- Caps the middle tube of a robot's telescopic lift and holds its drive. Datum: tube axis on the underside, x right, y aft.
- Tube: 148 × 178 mm outside with 12 mm chamfers, M6 ports at (±63.25, ±78.25). Another tube slides over it with a gap of 6 mm at the flat sides and 1.4 mm at the chamfers.
- Two ball screws at (−34.35, −36) and (28, 0), each in a 12 × 32 × 15.9 mm double-row bearing. The first pushes up with 1.6 kN in work; the second pulls down as hard, and with up to 7.5 kN if it jams at the drive's peak.
- Retaining rings above the bearings: six M3 on a 41 mm circle.
- Servo from below at (−29.65, 17.79): 60 mm square, 50 mm pilot, four holes for M5 on a 70 mm circle. Its pinion meshes with the first screw's gear at 54 mm centres, and that gear with the second screw's at 72 mm.
- Must pass: 12 mm rods at (28, ±46), and a 25 mm conduit at (9, 61).
- 100 a year.

The gears depend on two distances, 54 mm from servo to first screw and 72 mm from screw to screw. So I put both bearing seats and the motor's pilot in one plate, and bore them in one set-up.

The plate is 6061, 19.05 mm thick. A bearing is 15.9 mm long and sits flush with the top, which leaves a 3.15 mm floor with a 25 mm hole for the screw. The second screw hangs on that floor: 7.5 kN in a jam shears about 317 mm², or 24 MPa. The first screw pushes the other way, into its retaining ring.

From below, a 61 mm square pocket sinks the servo 8 mm, so its pinion reaches the gears. That still leaves 11 mm for the M5 threads. The rods get 14 mm holes and the conduit 29 mm, so neither touches as the stages move.

The outline repeats the tube's and never enters the slide gap. The blank is laser-cut and the rest is milled.

The part in build123d (millimetres):

```python
"""Carrier."""

import math
from types import SimpleNamespace as Sizes
from build123d import *

FRAME_Z = 1347
PITCH = {1.6: 0.35, 2: 0.4, 2.5: 0.45, 3: 0.5, 4: 0.7, 5: 0.8, 6: 1, 8: 1.25}
CORE = {1.6: 1.25, 2: 1.6, 2.5: 2.05, 3: 2.5, 4: 3.3, 5: 4.2, 6: 5, 8: 6.8}
CLEAR = {1.6: 1.8, 2: 2.4, 2.5: 2.9, 3: 3.4, 4: 4.5, 5: 5.5, 6: 6.6, 8: 9}
COUNTERBORE = {1.6: 3.5, 2: 4.4, 2.5: 5.1, 3: 6.5, 4: 7.8, 5: 9.5, 6: 11, 8: 14.5}
LEAD_IN = 0.5
PILOT_PLAY = 0.03
CUT = Mode.SUBTRACT
XY = Plane.XY
XZ = Plane.XZ


def loop(corners):
    """A closed wire through corners (x, y) or (x, y, radius)."""
    points, runs = [Vector(c[0], c[1]) for c in corners], []
    for k, (p, corner) in enumerate(zip(points, corners)):
        radius = corner[2] if len(corner) > 2 else 0
        if not radius:
            runs.append((p,))
            continue
        a, b = (points[k - 1] - p).normalized(), (points[(k + 1) % len(points)] - p).normalized()
        half = math.acos(a.dot(b)) / 2
        reach = radius / math.tan(half)
        runs.append((p + a * reach, p + (a + b).normalized() * (radius / math.sin(half) - radius), p + b * reach))
    edges = []
    for run, following in zip(runs, runs[1:] + runs[:1]):
        if len(run) == 3:
            edges.append(Edge.make_three_point_arc(*run))
        if (following[0] - run[-1]).length > 1e-6:
            edges.append(Edge.make_line(run[-1], following[0]))
    return Wire(edges)


def outline(corners):
    return Face(loop(corners))


def both_sides(half):
    """Corners mirrored about x = 0."""
    return [*half, *((-c[0], *c[1:]) for c in reversed(half))]


def oblong(x0, x1, y0, y1, radius=0):
    return [(x0, y0, radius), (x1, y0, radius), (x1, y1, radius), (x0, y1, radius)]


def centred(width, height, radius=0, at=(0, 0)):
    return oblong(at[0] - width / 2, at[0] + width / 2, at[1] - height / 2, at[1] + height / 2, radius)


def polar(radius, angle, at=(0, 0)):
    return at[0] + radius * math.cos(math.radians(angle)), at[1] + radius * math.sin(math.radians(angle))


def bolt_circle(pcd, count, start=None, at=(0, 0)):
    start = 180 / count if start is None else start
    return [polar(pcd / 2, start + k * 360 / count, at) for k in range(count)]


def four(x, y, at=(0, 0)):
    return [(at[0] + sx * x, at[1] + sy * y) for sx in (-1, 1) for sy in (-1, 1)]


def pad(sketch, start, end, plane=XY, mode=Mode.ADD):
    """Extrudes a face, or a list of corners, between two heights above a plane."""
    face = sketch if not isinstance(sketch, list) else outline(sketch)
    extrude(plane.offset(start) * face, amount=end - start, dir=plane.z_dir, mode=mode)


def pocket(sketch, start, end, plane=XY):
    pad(sketch, start, end, plane, CUT)


def spin(profile, plane=XY, mode=Mode.ADD):
    """Revolves corners (radius, height) about a plane's normal."""
    revolve(plane.location * (XZ * outline(profile)), Axis(plane.origin, plane.z_dir), mode=mode)


def seats(plane, height, spots, side=1):
    """Places on a face at that height, with z out of the metal: along the plane's normal, or against it for side -1."""
    return [plane.location * Pos(x, y, height) * Rot(0 if side > 0 else 180, 0, 0) for x, y in spots]


def drilled(places, *steps):
    """Holes of steps (diameter, depth), or (diameter, depth, diameter at that depth) for a cone."""
    profile, top = [(0, 0)], 0
    for d, depth, *cone in steps:
        for point in ((d / 2, -top), ((cone[0] if cone else d) / 2, -depth)):
            if point != profile[-1]:
                profile.append(point)
        top = depth
    drill = Solid.revolve(XZ * outline(profile + [(0, -top)]), 360, Axis.Z)
    add([drill.moved(p) for p in places], mode=CUT)


def tapped(places, m, depth, through=False):
    drilled(places, (m, depth), *([] if through else [(CORE[m], depth + 2 * PITCH[m])]))


def cleared(places, m, depth, counterbore=0):
    drilled(places, *([(COUNTERBORE[m], counterbore)] if counterbore else []), (CLEAR[m], depth))


def bore(d, start, end, plane=XY):
    """A seat with a lead-in at its mouth, which lies at start."""
    inward = math.copysign(LEAD_IN, end - start)
    spin([(0, start), (d / 2 + LEAD_IN, start), (d / 2, start + inward), (d / 2, end), (0, end)], plane, CUT)


def ball_bearing(code, bore, od, width, grams):
    """Tight on the shaft (k5), and free to slide in its seat (H7)."""
    return Sizes(code=code, bore=bore, od=od, width=width, grams=grams, seat=od + 0.012, journal=bore + (0.01 if bore > 10 else 0.008))


B3201 = ball_bearing("3201", 12, 32, 15.9, 58)


def column_tube(width, corner, inner_corner, m, bottom, top):
    half, deep = width / 2, width / 2 + 15
    port = (corner + inner_corner + 2 * TUBE_T) / 4
    return Sizes(half=half, deep=deep, corner=corner, inner_corner=inner_corner, m=m, bottom=bottom, top=top, length=top - bottom, ports=four(half - port, deep - port))


TUBE_T = 3
CARRIER_Z, CARRIER_T = 1047, 19.05
MIDDLE = column_tube(148, 12, 25, 6, 586, CARRIER_Z)
UPPER = column_tube(166, 9, 22, 8, 857, FRAME_Z)
MIDDLE.pad_screw, UPPER.pad_screw = 27, 35
COLUMN_WAY, COLUMN_WAY_D = (9, 61), 29  # where the trunk cables pass the carrier


def octagon(half, deep, corner, radius=0):
    return both_sides([(half - corner, -deep, radius), (half, corner - deep, radius), (half, deep - corner, radius), (half - corner, deep, radius)])


def tube_outline(tube):
    return octagon(tube.half, tube.deep, tube.corner, 4)


MODULE = 2
GEAR_TEETH = 36
PINION_TEETH = 18
BEAM_SCREW = (28, 0)
BASE_SCREW = polar(MODULE * GEAR_TEETH, 210, BEAM_SCREW)
LIFT_MOTOR = polar(MODULE * (GEAR_TEETH + PINION_TEETH) / 2, 85, BASE_SCREW)
RODS, ROD_D = [(BEAM_SCREW[0], y) for y in (-46, 46)], 12
MOTOR_BOLTS = bolt_circle(70, 4)
MOTOR_SINK = 8
RETAINER_SCREWS = bolt_circle(41, 6, 90)


def around(spots, at):
    return [(at[0] + x, at[1] + y) for x, y in spots]


with BuildPart() as carrier:
    pad(tube_outline(MIDDLE), 0, CARRIER_T)
    for at in (BASE_SCREW, BEAM_SCREW):
        bore(B3201.seat, CARRIER_T, CARRIER_T - B3201.width, Plane((*at, 0)))
        drilled(seats(XY, CARRIER_T, [at]), (25, CARRIER_T))
        tapped(seats(XY, CARRIER_T, around(RETAINER_SCREWS, at)), 3, 8)
    for d, spots in ((50 + PILOT_PLAY, [LIFT_MOTOR]), (ROD_D + 2, RODS), (COLUMN_WAY_D, [COLUMN_WAY])):
        drilled(seats(XY, CARRIER_T, spots), (d, CARRIER_T))
    pocket(centred(61, 61, 3.5, LIFT_MOTOR), 0, MOTOR_SINK)
    tapped(seats(XY, CARRIER_T, around(MOTOR_BOLTS, LIFT_MOTOR)), 5, CARRIER_T - MOTOR_SINK, through=True)
    cleared(seats(XY, CARRIER_T, MIDDLE.ports), 6, CARRIER_T)

result = carrier.part
```
